- Connects a ball nut to the vertical slide that it drives.
- Datum: the ball screw's axis; z = 0 under the nut's flange.
- Ball nut: body 40 in diameter, reaching 50 below the flange; M6 screws on 36 x 36. It enters from above.
- Slide plate: upright face 29.25 from the axis. M6 screws come through it from the far side and reach 13 mm into this piece.
- Opposite: a plate that stays still, also 29.25 from the axis, which the piece passes along its whole travel.
- Sideways: guide blocks start 64 from the axis.
- At the bottom of the travel the underside lands on two 25 mm rubber buffers, 30 either side of the axis.
- Load: 7,000 N along the screw.
- 40 a year.

A single block does the job: one face on the slide, a bore for the nut. I saw it from 57.15 x 69.85 aluminium 6061-T6 bar, face it to 50 mm, the length of the nut's body, and bore it to 40. It seats against the slide and passes the fixed plate with 1.35 mm to spare. A 0.5 mm chamfer leads the nut in.

The thrust acts 29.25 mm from the slide, a moment of 205 N m. Four M6 screws take it, at y = ±27 and 26 and 41 mm below the flange. If the block tips about its lower edge, the upper pair carries 3.7 kN each, about a third of what an 8.8 screw bears. If the joint slips, each screw also takes 1.75 kN of shear.

At y = ±27 these holes keep about 7 mm from the bore. They also lie below the nut's own screw holes. All threads are 15 mm deep, 2.5 diameters, to suit aluminium. The underside covers about three quarters of each buffer.

The model, in build123d:

```python
"""Nut housing. Here z = 0 is its underside, 50 below the nut's flange; the slide lies toward -x."""

import math
from functools import cache
from build123d import *

PLATE_25 = 25.4
PAD_BAR = 12.7
BEDDING = 3
PAD = PAD_BAR + BEDDING
PITCH = {3: 0.5, 4: 0.7, 5: 0.8, 6: 1, 8: 1.25, 10: 1.5, 12: 1.75, 20: 2.5}
GUIDE_H = 40
CARRIAGE_BACK = -PAD - GUIDE_H
CARRIAGE_FRONT = CARRIAGE_BACK - PLATE_25
RISER = (18.5, 31.75)
Z_SEAT = CARRIAGE_FRONT - RISER[0]
SLIDE_BACK = Z_SEAT - GUIDE_H
SCREW_X = (CARRIAGE_FRONT + SLIDE_BACK) / 2
NUT_D, NUT_GRID, NUT_HOUSING, NUT_SCREW_Y, NUT_SCREW_Z = 40, (36, 36), (57.15, 69.85, 50), 27, (9, 24)  # DIN 69051 nut
WAYS = {"+X": (1, 0, 0), "-X": (-1, 0, 0), "+Y": (0, 1, 0), "-Y": (0, -1, 0), "+Z": (0, 0, 1), "-Z": (0, 0, -1)}
SIDES = (-1, 1)  # right, left
CUT = Mode.SUBTRACT


def half(size, middle=0):
    return middle - size / 2, middle + size / 2


def square(a, b=None, centres=((0, 0),)):
    """The corners of an a x b pattern about each centre."""
    return [(u + du, v + dv) for u, v in centres for du in half(a) for dv in half(b or a)]


def point(axis, along, across):
    u, v = across
    return {"X": (along, u, v), "Y": (u, along, v), "Z": (u, v, along)}[axis]


def facing(way, along, across=(0, 0), x=None):
    """A place whose z points the given way."""
    return Location(Plane(origin=point(way[1], along, across), z_dir=WAYS[way], x_dir=WAYS[x or ("+Y" if way[1] == "X" else "+X")]))


def block(x, y, z, mode=Mode.ADD):
    with Locations((sum(x) / 2, sum(y) / 2, sum(z) / 2)):
        Box(abs(x[1] - x[0]), abs(y[1] - y[0]), abs(z[1] - z[0]), mode=mode)


def rounds(axis, centres, d, span, mode=Mode.ADD):
    with Locations(*[facing("+" + axis, sum(span) / 2, c) for c in centres]):
        Cylinder(d / 2, abs(span[1] - span[0]), mode=mode)


def holes(axis, centres, d, span):
    rounds(axis, centres, d, span, CUT)


def tapped(axis, centres, d, face, deep):
    """Blind threads from a face, with three pitches of core hole under them; deep is signed."""
    holes(axis, centres, d, (face, face + deep))
    holes(axis, centres, round(d - PITCH[d], 1), (face, face + deep + math.copysign(3 * PITCH[d], deep)))


def lead_in(centre, d, face):
    """A 0.5 chamfer at the upper mouth of an upright bore."""
    with Locations((*centre, face - 0.25)):
        Cone(d / 2, d / 2 + 0.5, 0.5, mode=CUT)


NUT_HOLES = [(s * NUT_SCREW_Y, z) for s in SIDES for z in NUT_SCREW_Z]


@cache
def make_nut_housing():
    base, top = SLIDE_BACK - SCREW_X, NUT_HOUSING[2]
    with BuildPart() as p:
        block((base, base + NUT_HOUSING[0]), half(NUT_HOUSING[1]), (0, top))
        holes("Z", [(0, 0)], NUT_D, (0, top))
        lead_in((0, 0), NUT_D, top)
        tapped("Z", square(*NUT_GRID), 6, top, -15)
        tapped("X", NUT_HOLES, 6, base, 15)
    return p.part


result = make_nut_housing()
```
